Design the folding blade for the drone rotors that turn anticlockwise seen from above. Two blades make a rotor. Each swings on an upright 12 mm bush, 25 mm from the rotor axis, between two plastic shims 18 mm across and 8 mm apart. A fixed post, 19 mm across at blade height, stands on the rotor axis between the two roots. The next rotor's axis is 703.5 mm away, and its blades are as long as these.

A rotor carries 41 N in a hover and should reach 117 N. The motor gives 1.1 N m continuously and 3 N m at peak, and is rated for 6,000 rpm. Blades meet spray, grit and the odd stalk, and users replace them. We need 30,000 a year.

Two blades reaching 267 mm from their pivots make a 584 mm disc, which keeps 119.5 mm from the next one. The slope falls from 0.4 at 62 mm from the pivot to 0.12 at the tip, so that most of the span advances about 220 mm per turn. The chord is widest, 51 mm, at 62 mm from the pivot. I expect 95 N at 6,000 rpm; 117 N would need about 6,650 rpm, above the rating, and must be tested. Torque is short too. Through this disc 117 N takes 117^1.5 / √(2 x 1.225 x 0.268) = 1,560 W in an ideal rotor, and about 2,230 W in one that is 70% as good, which at 6,650 rpm is 3.2 N m. So the rotor as drawn misses 117 N, by 22 N at the rated speed and still by about 7 N at the motor's 3 N m. By the same ratio a hover takes 3.2 x 41 / 117 = 1.12 N m, 2% above what the motor gives continuously. Before the blade is made, the motor must be changed for one that gives at least 3.2 N m at 6,650 rpm and 1.12 N m continuously. Its supply must grow too: 2,230 W is 18% more than the present 3 x 628 = 1,885 W, so a rotor would draw about 62 A instead of 52 A, through a plug made for 60 A, and all six about 370 A, through main and pack plugs made for 350 A. The controllers, leads and plugs must be changed for ones that carry this.

The pull settles the root. About 44 g centred 123 mm from the rotor axis gives 0.044 x 0.123 x 628² = 2.1 kN at 6,000 rpm. The eye is 30 mm across, the most that clears the post, by 0.5 mm. Its web is 5.8 mm thick, with an 8 mm boss between the shims. Across the bore that leaves about 117 mm², or 18 MPa on average, with a higher peak at the hole's edge. At 6,650 rpm the pull is 2.6 kN and the average 22 MPa.

PA6-GF30 is stiff for a plastic and is moulded from the root, so the glass fibres tend to lie along the pull.

The blade is marked with its hand. The drone's clockwise rotors have the same bushes and shims, so their mirrored blade fits here too, and would push the drone down; this one also fits upside down, and then lifts less. So "CCW" stands on the upper face, 50 mm from the pivot, in letters 6 mm high and raised 0.3 mm. It doesn't keep a wrong blade out, but whoever fits one can see it: both blades of this rotor must show "CCW" from above. The clockwise blade's designer is asked for "CW" in the same place.

The model, in CadQuery:

```python
"""Blade CCW. The origin is on the bush's axis, midway between the shims; x runs out along the blade, y toward its leading edge and z up."""

import math
import cadquery as cq

SIDES = (1, -1)
ROOT_R = 15
ROOT_WEB = 5.8
ROOT_BOSS = 18
ROOT_T = 8
BUSH_D = 12
BLADE_ROWS = [(7, 12, -12, 4.6, 0), (17, 13, -15, 5.3, 0.04), (28, 15, -21.5, 5.5, 0.18), (43, 17.5, -30, 5.2, 0.34), (62, 19, -32, 4.6, 0.4), (100, 18, -29, 4.1, 0.29),
              (150, 15.5, -23, 3.4, 0.2), (200, 12.5, -17.5, 2.7, 0.16), (240, 10, -13, 2.2, 0.135), (258, 8.5, -10.5, 1.9, 0.125), (267, 5, -6, 1.6, 0.12)]
MARK_HIGH = 0.3
LETTER_C = [(4, -3), (1, -3), (0, -2), (0, 2), (1, 3), (4, 3), (4, 2), (1.4, 2), (1, 1.6), (1, -1.6), (1.4, -2), (4, -2)]
LETTER_W = [(0, 3), (1.4, -3), (2.4, -3), (3.2, 0), (4, -3), (5, -3), (6.4, 3), (5.4, 3), (4.5, -0.9), (3.7, 2), (2.7, 2), (1.9, -0.9), (1, 3)]
MARK = [(41.6, LETTER_C), (46.8, LETTER_C), (52, LETTER_W)]  # where each letter begins along the blade, and its outline


def turned(profile):
    """A profile of (diameter, height) revolved about the z axis."""
    return cq.Workplane("XZ").polyline([(d / 2, z) for d, z in profile]).close().revolve(360, (0, 0, 0), (0, 1, 0))


def camber(row, u):
    """The point of a blade section's mean line at u of the chord from the leading edge."""
    span, lead, trail, _, slope = row
    y = lead + (trail - lead) * u
    return y, slope * y + 0.1 * (lead - trail) * min(span / 60, 1) * u * (1 - u)


def aerofoil(row, hand):
    us = (0.03, 0.12, 0.3, 0.55, 0.8, 1)
    halves = [0.5 * u + row[3] * 1.3 * math.sqrt(u) * (1 - u) for u in us]
    upper, lower = ([(row[0], hand * camber(row, u)[0], camber(row, u)[1] + s * h) for u, h in zip(us, halves)] for s in SIDES)
    points = [cq.Vector(*p) for p in upper[::-1] + [(row[0], hand * row[1], camber(row, 0)[1])] + lower]
    skin = cq.Edge.makeSpline(points, parameters=[0, 2, 4, 6, 7.6, 8.6, 9.4, 10.2, 11.2, 12.8, 14.8, 16.8, 18.8])
    return cq.Wire.assembleEdges([skin, cq.Edge.makeLine(points[-1], points[0])])


def letter(x, outline):
    """An upright bar with a letter's outline, from inside the blade to above it."""
    return cq.Workplane("XY").workplane(offset=1).polyline([(x + a, b) for a, b in outline]).close().extrude(9)


hand = 1

wing = cq.Workplane(obj=cq.Solid.makeLoft([aerofoil(row, hand) for row in BLADE_ROWS]))
eye = [(2 * ROOT_R, ROOT_WEB / 2 - 0.8), (2 * ROOT_R - 1, ROOT_WEB / 2), (ROOT_BOSS + 1, ROOT_WEB / 2), (ROOT_BOSS, ROOT_T / 2), (0, ROOT_T / 2)]
part = wing.union(turned(eye + [(d, -z) for d, z in eye[::-1]]))
part = part.cut(cq.Workplane("XY").circle((BUSH_D + 0.1) / 2).extrude(5, both=True))

# "CCW" follows the upper face, and shows the blade's hand and which side is up
raised = wing.translate((0, 0, MARK_HIGH))
for x, outline in MARK:
    part = part.union(letter(x, outline).intersect(raised))

result = part
```
